- Ties the front rim of a robot's plastic cover to its steel deck, so that the rim can be leaned on. There is one on each side of the nose.
- Datum: a screw axis at the deck's underside; X forward, Z down.
- An M4 countersunk screw comes through the 3 mm deck at the datum and reaches 7 mm below it.
- The cover offers a boss whose face, looking backward, is at X = 50, Z = 25. It is cored for a 3.5 mm thread-forming screw. A 3 mm peg stands at Z = 32.5.
- A deck rib runs 14.5 mm outboard of the datum. Behind, the deck's underside is free for 40 mm.
- Load: 250 N down on the rim, normally shared by both brackets. Someone may lean right over one.
- 2,000 a year, indoors.

The load hangs 50 mm ahead of the screw, so bending at the screw hole decides the thickness. I fold an angle from 5 mm S235, 24 mm wide, which clears the rib by 2.5 mm. Beside the M4 thread the section is 20 x 5²/6 = 83 mm3. Half the lean gives 125 x 50/83 = 75 MPa, and the whole of it on one bracket 150 MPa, below the steel's 235. In 3 mm sheet the shared load alone would give 208 MPa, and the single one would bend it.

A tail runs 30 mm back under the deck. It cuts the pull on the screw to 125 x 80/30 = 333 N.

The M4 thread is tapped straight into the 5 mm sheet. The upright has a 3.7 mm hole for the boss screw and a 3.2 mm hole for the peg, which keeps the bracket from turning. It is laser-cut, folded and zinc-plated.

The model, in build123d:

```python
"""Rim bracket."""

from functools import cache
from build123d import *

BODY_R = 250
BOSS_CLEAR = 3.7
PEG_HOLE = 3.2
PEG_PITCH = 7.5
BRACKET_T, BRACKET_W, BRACKET_TAIL, BRACKET_REACH, BOSS_RISE = 3, 18, 8, 17, 17
RIM_T, RIM_W, RIM_TAIL, RIM_REACH, RIM_RISE = 5, 24, 30, 50, 25  # 75 MPa under a 250 N lean on the rim


def nearest(sketch, point):
    return sketch.vertices().sort_by_distance(Vector(point))[0]


def bent_section(plane, t, *points):
    """Sheet t thick, to the left of the line through the points, bent at an inside radius of t."""
    face = [Vector(p) for p in points]
    lefts = [(b - a).normalized().rotate(Axis.Z, 90) for a, b in zip(face, face[1:])]
    back = [p + (m + n) * (t / (1 + m.dot(n))) for p, m, n in zip(face, lefts[:1] + lefts, lefts + lefts[-1:])]
    with BuildSketch(plane) as section:
        Polygon(*face, *back[::-1], align=None)
        for p, q, m, n in zip(face[1:], back[1:], lefts, lefts[1:]):
            outer, inner = (p, q) if m.cross(n).Z > 0 else (q, p)
            fillet(nearest(section, inner), t)
            fillet(nearest(section, outer), 2 * t)
    return section.sketch


def circles(plane, d, points):
    with BuildSketch(plane) as pattern:
        with Locations(*points):
            Circle(d / 2)
    return pattern.sketch


def pierce(d, points, plane=Plane.XY):
    """Holes right through the piece in hand."""
    extrude(circles(plane, d, points), amount=2 * BODY_R, both=True, mode=Mode.SUBTRACT)


def angle_bracket(t=BRACKET_T, width=BRACKET_W, tail=BRACKET_TAIL, reach=BRACKET_REACH, rise=BOSS_RISE):
    """Adds an angle that meets a screw of deck or plate at the origin, and a shell's boss and peg at x = reach."""
    extrude(bent_section(Plane.XZ, t, (-tail, 0), (reach, 0), (reach, rise + PEG_PITCH + t + 2)), amount=width / 2, both=True)
    pierce(BOSS_CLEAR, [(0, rise)], Plane.YZ)
    pierce(PEG_HOLE, [(0, rise + PEG_PITCH)], Plane.YZ)


@cache
def make_rim_bracket():
    with BuildPart() as bracket:
        angle_bracket(RIM_T, RIM_W, RIM_TAIL, RIM_REACH, RIM_RISE)
        pierce(4, [(0, 0)])
    return bracket.part


result = make_rim_bracket()
```
